A sensor's leads leave a flameproof aluminium box through a braided conduit. This fitting joins the conduit's union to the box wall.

- Wall: 19 mm thick, threaded M25 × 1.5 right through.
- Union: flameproof, with its pins potted so that no flame enters the conduit; M20 × 1.5 male thread 11 mm long; it must seat 24 mm out from the wall.
- Both threads engage over more than 8 mm and at least five turns.
- An insulating bush, 14 mm outside and 25.5 mm long behind its collar, is pressed in from inside the box.
- An earthing screw with a 7.6 mm head stands on the same wall, 29 mm from the entry's centre; keep clear of it.
- Outdoors, with hosing.
- 60 a year.

One turned piece steps from the larger thread to the smaller, and the union's potting closes its bore, so a flame's only ways past the fitting are the two threads. S235 is turned from both ends.

The M25 thread is 10 mm long. Less its 1.2 mm chamfer, that leaves 8.8 mm, or 5.9 turns. A 22.6 mm relief behind it lets the shoulder pull up flat on the wall. The M20 socket is 14 mm deep, so the union's 11 mm thread seats before it bottoms.

The shoulder is 44 mm across. It covers the entry widely and still clears the earthing screw's head by about 3 mm. From there the body tapers to 30 mm, which leaves 5 mm of wall round the M20 thread.

On a body round all over, no spanner could tighten it in the wall or hold it while the union is turned. So two flats 27 mm across are milled over its outer 14 mm; they still leave 3.5 mm of wall round the M20 thread.

A 14 mm bore grips the insulating bush for its first 18 mm. The bush then stands free in the wider socket and ends just short of the union.

The model, in FreeCAD:

```python
"""Conduit boss."""

import FreeCAD as App
import Part
from FreeCAD import Vector

ENTRY = 20
BUSHING = 25
BOSS_L = 24
FLATS = 27  # across, for a spanner


def half_section(*corners):
    """Half section of a turned piece, from corners (diameter, z) or (diameter, z, chamfer)."""
    points = []
    for k, (d, z, *edge) in enumerate(corners):
        here = Vector(d / 2, 0, z)
        beside = [Vector(c[0] / 2, 0, c[1]) for c in (corners[k - 1], corners[(k + 1) % len(corners)])]
        points += [here + (p - here).normalize() * edge[0] for p in beside] if edge else [here]
    return Part.Face(Part.makePolygon(points + points[:1]))


section = half_section((14, -13, 0.5), (BUSHING, -13, 1.2), (BUSHING, -3), (22.6, -3), (22.6, 0), (44, 0), (44, 4), (33, 9), (30, BOSS_L, 0.5),
                       (ENTRY, BOSS_L), (ENTRY, BOSS_L - 14), (18.5, BOSS_L - 14), (18.5, 5), (14, 5))
boss = section.revolve(Vector(0, 0, 0), Vector(0, 0, 1), 360)

# the two flats
for x in (-FLATS / 2 - 10, FLATS / 2):
    boss = boss.cut(Part.makeBox(10, 40, 14, Vector(x, -20, BOSS_L - 14)))

result = boss
Part.show(result)
```
